- Seals the place where two leads leave a servo motor: hood to cover, and both jackets. IP65, case near 95 °C.
- Datum: the cover's flat pad; lengths run forward from the hood's middle.
- Pad opening for the wires: 11 × 16 mm, centred 3.5 mm behind the middle.
- Hood: 22 mm long, 33 mm wide. Four 5 mm feet, 12 × 24.6 mm apart, stand on the pad and hold the hood 1.2 mm above it.
- Pocket in the hood: from 2 to 6.5 mm forward, 17 mm wide, roof 10.2 mm above the pad. A cable clamp closes its front.
- Jackets: 6.2 mm diameter, 8.2 mm apart, axes 5.8 mm above the pad, pushed in from the front.
- 30,000 a year.

A separate gasket and two grommets would leave seams between them for water to find, so I mould all three as one piece in nitrile rubber. A slide forms the two cable bores.

The gasket is 1.5 mm thick and the hood's feet stop at 1.2 mm, so it is squeezed by 20% however hard the screws are tightened. Holes of 5.2 mm let the feet through.

The grommet block fills the pocket: 4.5 mm long and 17.4 mm wide, which presses 0.2 mm on each side, and 0.2 mm higher than the roof. Its bores are 5.6 mm on 6.2 mm jackets, with 2.6 mm of rubber between them. A flare on the front side, 0.5 mm all round, helps the jackets in.

The model, in build123d:

```python
"""Outlet seal. The hood's gasket with both grommets on it, drawn unsqueezed; z = 0 lies on the cover's pad."""

from build123d import *

LEAD_IN = 0.5
DRAFT_PLASTIC = 1
WINDOW_L, WINDOW_W, WINDOW_X = 11, 16, -3.5  # from the hood's middle
HOOD_L = 22
HOOD_W = 33
HOOD_H = 11
HOOD_TOP_W = 17
HOOD_WALL = 2
HOOD_SCREW_X = 12
HOOD_SCREW_Y = 24.6
CABLE_PITCH = 8.2
CABLE_H = 4.6
JAW_L = 4.5
GASKET_T = 1.5
GASKET_FITTED = 1.2
GROMMET_L = 4.5
GROMMET_BORE = 5.6
GROMMET_SQUEEZE = 0.2
GASKET_HOLE = 5.2


def outline(corners, plane=Plane.XY):
    """A closed sketch through corners (x, y) or (x, y, radius)."""
    with BuildSketch(plane) as sketch:
        with BuildLine():
            Polyline(*[c[:2] for c in corners], close=True)
        make_face()
        for x, y, radius in (c for c in corners if len(c) == 3):
            fillet(sketch.vertices().sort_by_distance((x, y, 0))[0], radius)
    return sketch.sketch


def half_section(corners):
    """Corners (radius, z) of a piece that is revolved about z."""
    return outline(corners, Plane.XZ)


def to_radius(contour, radius):
    """A turned contour closed to the axis or to a radius outside the piece."""
    return half_section([(radius, contour[0][1]), *contour, (radius, contour[-1][1])])


ROOM_W, ROOM_H = HOOD_TOP_W, HOOD_H - HOOD_WALL
JAW_X = HOOD_L / 2 - JAW_L
GROMMET_X = JAW_X - GROMMET_L


def round_both_leads(contour):
    """A contour (radius, x) revolved about each lead."""
    with BuildPart() as way:
        revolve(to_radius(contour, 0), Axis.Z)
    with BuildPart() as ways:
        with Locations(*[Pos(0, side * CABLE_PITCH / 2, CABLE_H) * Rot(0, 90, 0) for side in (1, -1)]):
            add(way.part)
    return ways.part


def grommet_bores():
    """Tight on the jackets, with a lead-in on the clamp's side."""
    r = GROMMET_BORE / 2
    return Pos(0, 0, GASKET_FITTED) * round_both_leads([(r, GROMMET_X), (r, JAW_X - 0.8), (r + LEAD_IN, JAW_X), (r + LEAD_IN, HOOD_L)])


with BuildPart() as seal:
    with BuildSketch():
        RectangleRounded(HOOD_L, HOOD_W, 1.2)
        with Locations((WINDOW_X, 0)):
            RectangleRounded(WINDOW_L, WINDOW_W, 2, mode=Mode.SUBTRACT)
        with GridLocations(HOOD_SCREW_X, HOOD_SCREW_Y, 2, 2):
            Circle(GASKET_HOLE / 2, mode=Mode.SUBTRACT)
    extrude(amount=GASKET_T)
    with BuildSketch(Plane.XY.offset(GASKET_FITTED)):
        with Locations((GROMMET_X + GROMMET_L / 2, 0)):
            RectangleRounded(GROMMET_L, ROOM_W + 2 * GROMMET_SQUEEZE, 0.8)
    extrude(amount=ROOM_H + GROMMET_SQUEEZE, taper=DRAFT_PLASTIC)
    add(grommet_bores(), mode=Mode.SUBTRACT)

result = seal.part
```
